This is the outer skin of a small rudder, 295 mm long, that turns ±25° in a drone's tail fin. On the hinge line it wraps a carbon tube 15.8 mm in diameter; behind that a foam wedge runs to the trailing edge, 95 mm aft of the hinge line. Hard blocks 22 mm long fill both ends, and the upper one brings in the steering torque, about 1.2 N m at top speed. The outside must be round about the hinge, with a radius of 8.5 mm, so that the gap to the fin stays constant, and the trailing edge should be under 3 mm thick. It works in sun, rain and petrol mist. One goes on each of 50 aircraft a year.

The skin gives the surface its shape and, with the foam that joins its two edges at the tail, closes the section against twisting. Tube, foam and end blocks support it, but for a strip about 7 mm wide on each flank between tube and foam, which is narrow enough to keep its shape. So it can be thin: 0.5 mm PET, which stands petrol and bends cleanly when hot. Sun makes bare PET brittle, so the outside is painted.

It curves one way only, so it needs no mould. A laser cuts a flat rectangle, which is heated and bent once round the nose. The outside radius of 8.5 mm leaves 8.0 inside, a 0.1 mm glue gap round the 15.8 mm tube.

From the nose two flat flanks converge at about 4° each to a tail 2.6 mm thick. Both edges of the sheet end square there, as cut, with the foam's thin edge between them, so no second fold is needed. The skin runs the full 295 mm, and its ends cover the hard blocks, which are bonded to it; the upper one brings the torque in over 22 mm.

The part in FreeCAD (millimetres):

```python
"""Rudder. The skin: one sheet, bent hot round the spar."""

import math
import FreeCAD as App
import Part
from FreeCAD import Vector

SURFACE_NOSE = 8.5
SURFACE_TAIL = 1.3
SURFACE_SKIN = 0.5
RUDDER = dict(hinge=(350, 295), end_play=0, chord=95)


def surface_length(wing):
    return wing["hinge"][1] - wing["end_play"]


def surface_lean(chord):
    """Of its two flats, in radians."""
    return math.asin((SURFACE_NOSE - SURFACE_TAIL) / chord)


def surface_outline(chord, depth=0):
    """The points of a round nose and two flats that run to a small tail; with depth, so far inside."""
    lean = surface_lean(chord)
    nose, tail = (Vector(x + (r - depth) * math.sin(lean), (r - depth) * math.cos(lean), 0) for x, r in ((0, SURFACE_NOSE), (chord, SURFACE_TAIL)))
    below = lambda p: Vector(p.x, -p.y, 0)
    return tail, nose, Vector(depth - SURFACE_NOSE, 0, 0), below(nose), below(tail)


chord = RUDDER["chord"]
length = surface_length(RUDDER)
outer = surface_outline(chord)
inner = surface_outline(chord, SURFACE_SKIN)[::-1]

edges = []
for points, following in ((outer, inner), (inner, outer)):
    start, arc_start, front, arc_end, end = points
    edges += [
        Part.makeLine(start, arc_start),
        Part.Arc(arc_start, front, arc_end).toShape(),
        Part.makeLine(arc_end, end),
        Part.makeLine(end, following[0]),  # its two edges end square
    ]

profile = Part.Face(Part.Wire(edges))
profile.translate(Vector(0, 0, -length / 2))
surface = profile.extrude(Vector(0, 0, length))

result = surface
Part.show(result)
```
